This part links the roll and bend axes of a 300 kg robot wrist. Datum: the wrist centre, x forward along the roll axis, y left along the bend axis.

- Rear: a reducer carrier, Ø170, face at x = -341, 28 M8 on Ø156.
- Left: a second Ø170 carrier, face at y = 46, ten M12 grouped above and below the axis, one 8 mm pin.
- Right: a needle bearing 50 x 62 x 15 and a seal 50 x 62 x 5, entering from about y = -55.
- Inside: a shaft on x in two 35 x 55 x 10 bearings, starting at x = -341 and ending at x = -49; mitre gears of Ø63 at the centre.
- Front: a sealing cap 65 x 8, pressed in from x = 35 to 43.
- Outside: an oil plug M18 x 1.5 at x = -278, low on the right; a gauge cartridge M12 through the rear flange, at radius 95.5, high on the left; a Ø6 notch for the hand's own cartridge on the left flank, at x = -137.

The hand swings ±122.5° about y. It leaves a radius of 67 between y = -57 and 20, and of 91 from there to y = 51, where its ring begins, with a radius of 106. At full swing it passes 56 above or below the roll axis, from y = -57 to 51 and back to about x = -160. Expect 4 kN m peak bending. Oil inside, foundry dust outside. 1,500 a year.

The neck must be a stiff, oil-tight beam that stays slim where the hand swings past. A ductile iron sand casting round one core gives the tapered hollow in one piece. Left square, the right-hand end of the head and the right-hand face of the disc would drag in the sand, so both fall away by 1° from the parting line on z = 0. That is taken off the metal: 1 mm at the head's edge and 1.5 at the disc's.

The wall is 13 mm at the rear and 14 at the front. Just behind the head the section is about 100 mm square, and 4 kN m over its roughly 106,000 mm³ gives some 40 MPa. The head has a radius of 55 and the left disc 88, both inside the swept room. The beam's left flank is too close as cast: at x = -104 it reaches y = 50.2, only 0.8 mm from the hand's ring, and two sand castings can each be a millimetre out, so they might rub. The cut that faces the disc at y = 49 therefore goes out to Ø220, past the ring. That leaves a gap of 2 mm and a wall of 12.5.

At the rear, a flange of radius 98 leaves 27 mm under the M8 heads, and its front is faced so that they seat flat. The disc leaves 12 mm under the M12 heads, on Ø20 spot faces. Each carrier sits 3 mm deep in a machined seat, which centres it.

The front is bored to 65 so that the shaft goes in from there and its Ø63 gear fits. The cap then closes it. The right-hand seat is 20.5 deep for bearing and seal together. Its lead-in starts 0.6 down, because the head's end falls away by that much across the seat. The outside is painted.

The part in build123d (millimetres):

```python
"""Neck."""

import math
from functools import cache
from typing import NamedTuple
from build123d import *

STOCK = 3  # machining stock on cast faces
LEAD = 0.8  # lead-in chamfer of seats
PRESS = 0.02  # interference of press fits, on the diameter
SLIP = 0.06  # play of spigots and plugged shafts, on the diameter
WAYS = {"+X": (1, 0, 0), "-X": (-1, 0, 0), "+Y": (0, 1, 0), "-Y": (0, -1, 0), "+Z": (0, 0, 1), "-Z": (0, 0, -1)}
PITCH = {2.5: 0.45, 3: 0.5, 4: 0.7, 5: 0.8, 6: 1, 8: 1.25, 10: 1.5, 12: 1.75, 16: 2, 20: 2.5, 24: 3}
CLEARANCE = {2.5: 2.7, 3: 3.4, 4: 4.5, 5: 5.5, 6: 6.6, 8: 9, 10: 11, 12: 13.5, 16: 17.5}


def facing(way, x=0, y=0, z=0):
    """A plane through a point that looks along one of the axes."""
    return Plane((x, y, z), x_dir=(0, 1, 0) if "X" in way else (1, 0, 0), z_dir=WAYS[way])


def polar(r, angle, centre=(0, 0)):
    return centre[0] + r * math.cos(math.radians(angle)), centre[1] + r * math.sin(math.radians(angle))


def ring(r, count, start=0):
    return [polar(r, start + 360 * k / count) for k in range(count)]


def groups(r, middles, count, step):
    """Screws on one circle, in groups of count about each middle angle."""
    return [polar(r, middle + step * (k - (count - 1) / 2)) for middle in middles for k in range(count)]


def seen_from(plane, home, spots):
    """Spots of the plane home, as they lie on a parallel plane."""
    return [tuple(plane.to_local_coords(home.from_local_coords(spot)))[:2] for spot in spots]


def outline(points):
    """A closed polygon; a third number rounds that corner."""
    with BuildSketch() as sketch:
        Polygon(*[p[:2] for p in points], align=None)
        for p in points:
            if len(p) > 2:
                fillet(sketch.vertices().sort_by_distance((*p[:2], 0))[0], p[2])
    face = sketch.sketch.face()
    return face if face.normal_at().Z > 0 else -face


def spun(profile, at=Plane.XY):
    """A profile of (radius, height) points revolved about the plane's normal."""
    return Solid.revolve(Plane.XZ * outline(profile), 360, Axis.Z).moved(at.location)


def rod(d, low, high, at=Plane.XY, spot=(0, 0)):
    return Solid.make_cylinder(d / 2, high - low, Plane(at.from_local_coords((*spot, low)), at.x_dir, at.z_dir))


def boss(at, d, height, draft=8):
    """A round boss of diameter d that stands up to the plane."""
    return Solid.make_cone(d / 2 + height * math.tan(math.radians(draft)), d / 2, height, at.offset(-height))


def slab(x0, x1, y0, y1, r=0):
    return outline([(x, y, r) if r else (x, y) for x, y in ((x0, y0), (x1, y0), (x1, y1), (x0, y1))])


def lofted(faces, ruled=False):
    return Solid.make_loft([face.outer_wire() for face in faces], ruled)


class Bore(NamedTuple):
    """A round seat, or with no depth a faced ring: cleared from over above its mouth to depth below it."""
    at: Plane
    d: float
    depth: float = 0
    cored: float = 0  # the diameter that is open before the cut
    over: float = 0
    lead: float = 0

    def cutters(self):
        r, c = self.d / 2, self.lead
        mouth = [(r, -c), (r + c, 0), (r + c, self.over + 0.01)] if c else [(r, self.over + 0.01)]
        return [spun([(0, -self.depth), (r, -self.depth), *mouth, (0, self.over + 0.01)], self.at)]


class Holes(NamedTuple):
    """Drilled holes; with a pitch they are tapped to depth and drilled three pitches further."""
    at: Plane
    spots: list
    d: float
    depth: float
    pitch: float = 0
    over: float = 0
    flat: bool = False  # a counterbore or a spot face
    reamed: bool = False
    pointed: bool = False  # the drill's point is drawn, where it runs into another cut

    @property
    def drill(self):
        return round((self.d - self.pitch) * 10 + 0.01) / 10

    def cutters(self):
        r, core, end = self.d / 2, self.drill / 2, -self.depth - 3 * self.pitch
        floor = [(core, end), (core, -self.depth)] if self.pitch else []
        hole = spun([(0, end - 0.6 * core * self.pointed), *floor, (r, -self.depth), (r, self.over + 0.01), (0, self.over + 0.01)])
        return [hole.moved(place) for place in self.places()]

    def places(self, lift=0):
        return [self.at.location * Pos(x, y, lift) for x, y in self.spots]

    def threads(self):
        return [{"male": False, "d": self.d, "pitch": self.pitch, "from": list(a.position), "to": list(b.position)}
                for a, b in zip(self.places(), self.places(-self.depth))]


def tapped(at, spots, size, depth, over=0):
    return Holes(at, spots, size, depth, PITCH[size], over)


def drilled(at, spots, size, depth, over=0):
    """Clearance holes for a screw of that size."""
    return Holes(at, spots, CLEARANCE[size], depth, 0, over)


def plain(at, d, depth, over=0, spots=((0, 0),), **how):
    return Holes(at, list(spots), d, depth, 0, over, **how)


def machine(*features):
    """Cuts the features from the piece that is being built."""
    add([cutter for feature in features for cutter in feature.cutters()], mode=Mode.SUBTRACT)


KEY_5 = (5, 5, 10)
BEARINGS = {"6901": (12, 24, 6), "6903": (17, 30, 7), "6203": (17, 40, 12), "6004": (20, 42, 12), "6907": (35, 55, 10), "6808": (40, 52, 7), "6810": (50, 65, 7), "6811": (55, 72, 9), "6814": (70, 90, 10)}
PLUG_D = 18
PLUG_PITCH = 1.5
PLUG_SEAT = 32
CARTRIDGE_D = 12
CARTRIDGE_REACH = 27
SHIM = 1  # DIN 988; shims set the mitre gears
DOWEL_D = 8
DOWEL_LENGTH = 20


def dowel_holes(at, spots, depth=DOWEL_LENGTH / 2 + 1):
    return plain(at, DOWEL_D, depth, spots=spots, reamed=True)


def oil_hole(at, wall, over=0):
    """The tapped hole of an oil plug, through a wall."""
    return Holes(at, [(0, 0)], PLUG_D, wall, PLUG_PITCH, over, pointed=True)


def plug_boss(at, height, draft=8):
    """The cast boss of an oil plug, with stock on its seat."""
    return boss(at.offset(STOCK), PLUG_SEAT - 5, height + STOCK, draft)


def plug_seat(at):
    return plain(at, PLUG_SEAT, 0, STOCK + 5, flat=True)


def cartridge_hole(at, wall):
    return tapped(at, [(0, 0)], CARTRIDGE_D, wall + 4)


def gauge_notch(at, d=6):
    return plain(at, d, 0.5, 0.5, pointed=True)


class Reducer(NamedTuple):
    name: str
    pins: int
    pitch: float  # radius of the pin ring
    pin: float
    throw: float
    face: float  # radius of the carrier
    nose: float  # radius of the case beside its flange
    rim: float  # radius of the flange
    flange: tuple
    plate: float
    disc: float
    bore: float
    module: float
    input_teeth: int
    crank_teeth: int
    gear_width: float
    cam: float
    carrier_screws: tuple  # size, then for each circle: radius, middles of the groups, screws in a group, degrees between them
    case_screws: tuple  # size and one such circle
    clocked: float = 0  # where the first ring pin stands in the case
    dowels: tuple = ()  # in the carrier's face: its pilot centres it, and one diamond pin clocks it
    left_out: tuple = ()  # the places of case screws that are not there
    rollers: bool = False  # in the main bearings

    @property
    def length(self):
        return 2 * self.plate + 2 * self.disc + 2

    @property
    def ratio(self):
        """Turns of the input gear against the carrier, for one turn of the case."""
        return self.pins * self.crank_teeth / self.input_teeth

    @property
    def cranks(self):
        return ring(self.module * (self.input_teeth + self.crank_teeth) / 2, 3)

    @property
    def gear_levels(self):
        return self.length + 2, self.length + 2 + self.gear_width

    @property
    def carrier_spots(self):
        return [spot for circle in self.carrier_screws[1:] for spot in groups(*circle)]

    @property
    def case_spots(self):
        return [spot for k, spot in enumerate(groups(*self.case_screws[1:])) if k not in self.left_out]

    @property
    def carrier_taps(self):
        return tapped(facing("-Z"), self.carrier_spots, self.carrier_screws[0], round(self.plate * 0.68))

    def disc_places(self):
        """The two discs are alike: the second is turned over, half a crank turn from the first."""
        return Pos(0, self.throw, self.plate + 0.5), Pos(0, -self.throw, self.length - self.plate - 0.5) * Rot(180, 0, 0)

    def bearing_places(self):
        return Pos(0, 0, self.plate) * Rot(180, 0, 0), Pos(0, 0, self.length - self.plate)

    def pillars(self, grown):
        inner, outer = self.cranks[0][0] - 4 - grown, 0.96 * self.pitch - self.pin / 2 - 2 * self.throw + grown
        with BuildSketch() as sketch:
            for middle in (60, 180, 300):
                near, far = (27 + math.degrees(grown / r) for r in (inner, outer))
                with BuildLine():
                    ThreePointArc(polar(outer, middle - far), polar(outer, middle), polar(outer, middle + far))
                    Line(polar(outer, middle + far), polar(inner, middle + near))
                    ThreePointArc(polar(inner, middle + near), polar(inner, middle), polar(inner, middle - near))
                    Line(polar(inner, middle - near), polar(outer, middle - far))
                make_face()
        return sketch.sketch


SIDES = (0, 90, 180, 270)
A4_GEAR = Reducer("hollow cycloidal reducer, 1900 N m, 53 to 1, roller main bearings for a tilting moment of 4500 N m", 52, 92, 5, 1.2, 85, 99, 117, (31, 53), 22, 14, 55, 1.25, 36, 36, 12, 24,
                  (8, (78, SIDES, 7, 11.25)), (10, 108, SIDES, 5, 11), left_out=(7,), rollers=True)
A5_GEAR = A4_GEAR._replace(name="hollow cycloidal reducer, 1800 N m, 110.8 to 1, roller main bearings for a tilting moment of 4500 N m", flange=(52, 74), input_teeth=23, crank_teeth=49,
                           carrier_screws=(12, (76, (90, 270), 1, 0), (69, (90, 270), 2, 28), (69, (90, 270), 2, 64)), dowels=(polar(74, 45),), left_out=())
CARRIER_PILOT = 3
A4_GAUGE_ANGLE = 45
A4_GAUGE_R = 95.5


class Mitre(NamedTuple):
    name: str
    module: float
    count: int
    width: float
    bore: float
    hub: float
    front: float
    back: float
    key: tuple
    tip: float  # the tips are turned off to this diameter, and faced off at the height toe, so that the small gears go in past the large ones
    toe: float = 0


A5_MITRE = Mitre("straight bevel gear 1 to 1, module 2.5, 24 teeth, case-hardened and lapped as a pair", 2.5, 24, 10, 35, 46, 29, 48, KEY_5, 63, 23.5)
A4_AT = facing("-X", -341)
A5_AT = facing("+Y", y=46)
SIDE_VIEW = facing("-Y")  # x to the front, z up, heights to the robot's right
NECK_FLANGE, NECK_FLANGE_R = (A4_AT.origin.X - CARRIER_PILOT, -314), 98
NECK_ROWS = [(-318, -64, 64, 63, 44), (-24, -51, 45, 47, 22)]  # x, right side, left side, half height, corner radius
NECK_HEAD_R, NECK_SIDE, DISC_R, DISC_Y = 55, facing("-Y", y=-55), 88, 34
NECK_ROOT_R = 71  # outside it the flange is faced for the heads of the A4 carrier screws
NECK_REAR, NECK_FRONT, DISC_FACE = A4_AT.offset(CARRIER_PILOT), facing("+X", NECK_HEAD_R), A5_AT.offset(CARRIER_PILOT)
MITRE_ROOM = 65
FORK_NEEDLES, FORK_SEAL = (50, 62, 15), (50, 62, 5)  # the right side of the hand turns on the neck here, and shares the hand's moment with the A5 reducer on the left
FORK_SEAT = FORK_NEEDLES[2] + FORK_SEAL[2] + 0.5
NECK_PLUG_ANGLE = 130
NECK_PLUG = Plane(Pos(-278, 0, 0) * Rot(NECK_PLUG_ANGLE, 0, 0) * Pos(0, 0, 70))
A4_CARTRIDGE = Plane(facing("+X", NECK_FLANGE[0] + CARTRIDGE_REACH - 1).location * Pos(polar(A4_GAUGE_R, A4_GAUGE_ANGLE)))
A5_GAUGE_R, A5_GAUGE_Y = 137, 80.5
A5_NOTCH = facing("+Y", -A5_GAUGE_R, A5_GAUGE_Y - CARTRIDGE_REACH - 1.2)
NECK_REAR_CUTS = {
    "rear face": Bore(NECK_REAR, 2 * A4_GAUGE_R + 28, 0, 48, STOCK),
    "seat of the A4 carrier": Bore(NECK_REAR, 2 * A4_GEAR.face + SLIP, CARRIER_PILOT, 48, lead=LEAD),
    "rear bearing seat": Bore(A4_AT, *BEARINGS["6907"][1:], 48, lead=LEAD),
    "carrier screws": drilled(A4_AT, A4_GEAR.carrier_spots, 8, NECK_FLANGE[1] + STOCK - A4_AT.origin.X + 1)}
NECK_FRONT_CUTS = {
    "room of the mitre gears": Bore(NECK_FRONT, MITRE_ROOM, NECK_HEAD_R + A5_MITRE.back + SHIM, 59, DISC_R - NECK_HEAD_R + 1),
    "front bearing seat": Bore(facing("+X", -A5_MITRE.back - SHIM), *BEARINGS["6907"][1:], 48)}
NECK_LEFT_CUTS = {
    "face of the disc": Bore(DISC_FACE, 220, 0, 58, STOCK),  # it also takes the beam's flank back from the hand's ring
    "seat of the A5 carrier": Bore(DISC_FACE, 2 * A5_GEAR.face + SLIP, CARRIER_PILOT, 58, lead=LEAD),
    "way of the mitre gear": Bore(A5_AT, MITRE_ROOM - 1, A5_AT.origin.Y, 58),
    "carrier screws": drilled(A5_AT, A5_GEAR.carrier_spots, 12, A5_AT.origin.Y - DISC_Y + STOCK + 1),
    "diamond pin": dowel_holes(A5_AT, A5_GEAR.dowels, A5_AT.origin.Y - DISC_Y + STOCK + 1)}
NECK_RIGHT_CUTS = {
    "seat of bearing and seal": Bore(NECK_SIDE.offset(-0.6), FORK_NEEDLES[1] - PRESS, FORK_SEAT - 0.6, 57, 1, LEAD),  # its lead-in lies below the drafted end
    "spot faces of the carrier screws": plain(facing("-Y", y=DISC_Y), 20, 0, STOCK + 1, seen_from(SIDE_VIEW, A5_AT, A5_GEAR.carrier_spots), flat=True)}
NECK_HOLES = {"oil plug": oil_hole(NECK_PLUG, 26), "cartridge": cartridge_hole(A4_CARTRIDGE, CARTRIDGE_REACH), "gauge notch": gauge_notch(A5_NOTCH)}


def neck_section(x, right, left, half, r, wall=0):
    """Its sides fall away from the parting line on z = 0."""
    right, left, half, r = right + wall, left - wall, half - wall, r - wall / 2
    return facing("+X", x) * outline([(right, 0), (right + 2, -half, r), (left - 2, -half, r), (left, 0), (left - 2, half, r), (right + 2, half, r)])


def falling(profile, right):
    """A body spun about the y axis; its right-hand face falls away by 1 degree from the parting line on z = 0."""
    edge = right + 100 * math.tan(math.radians(1))
    room = Solid.extrude(facing("+X", -100) * outline([(right, 0), (edge, -100), (60, -100), (60, 100), (edge, 100)]), Vector(200, 0, 0))
    return spun(profile, facing("+Y")) & room


@cache
def neck_outside():
    rear, front = NECK_FLANGE
    head, disc, left = NECK_SIDE.origin.Y, DISC_Y - STOCK, DISC_FACE.origin.Y + STOCK
    with BuildPart() as neck:
        add(lofted([neck_section(*row) for row in NECK_ROWS], True))
        add(spun([(0, rear - STOCK), (NECK_FLANGE_R, rear - STOCK), (NECK_FLANGE_R, front + STOCK, 6), (0, front + STOCK)], facing("+X")))
        add(falling([(0, head - 1), (NECK_HEAD_R, head - 1, 6), (NECK_HEAD_R, DISC_Y - 5, 5), (NECK_HEAD_R + 5, DISC_Y), (0, DISC_Y)], head))  # it flares into the disc
        add(falling([(0, disc - 1), (DISC_R, disc - 1, 6), (DISC_R, left), (0, left)], disc))
        add([plug_boss(NECK_PLUG, 14, 25), rod(24, 1 - CARTRIDGE_REACH - STOCK, 0, A4_CARTRIDGE)])
        add(rod(25, 0, 8, A4_CARTRIDGE), mode=Mode.SUBTRACT)
    return neck.part


@cache
def neck_room():
    rows = [(-302, *NECK_ROWS[0][1:]), (-74, -53, 48, 50, 26)]
    with BuildPart() as room:
        add(lofted([neck_section(*row, 14) for row in rows], True))
        add([rod(48, NECK_FLANGE[0] - STOCK - 1, 0, facing("+X")), rod(59, -A5_MITRE.back + 2, NECK_HEAD_R + 2, facing("+X")),
             rod(57, NECK_SIDE.origin.Y - 1, 0, facing("+Y")), rod(58, 0, DISC_FACE.origin.Y + STOCK + 1, facing("+Y"))])
    return room.part


with BuildPart() as neck:
    add(neck_outside())
    add(neck_room(), mode=Mode.SUBTRACT)
    revolve(slab(NECK_FLANGE[1], NECK_FLANGE[1] + STOCK + 1, NECK_ROOT_R, NECK_FLANGE_R + 1), Axis.X, mode=Mode.SUBTRACT)
    machine(*NECK_REAR_CUTS.values(), *NECK_FRONT_CUTS.values(), *NECK_LEFT_CUTS.values(), *NECK_RIGHT_CUTS.values(), plug_seat(NECK_PLUG), *NECK_HOLES.values())

result = neck.part
```
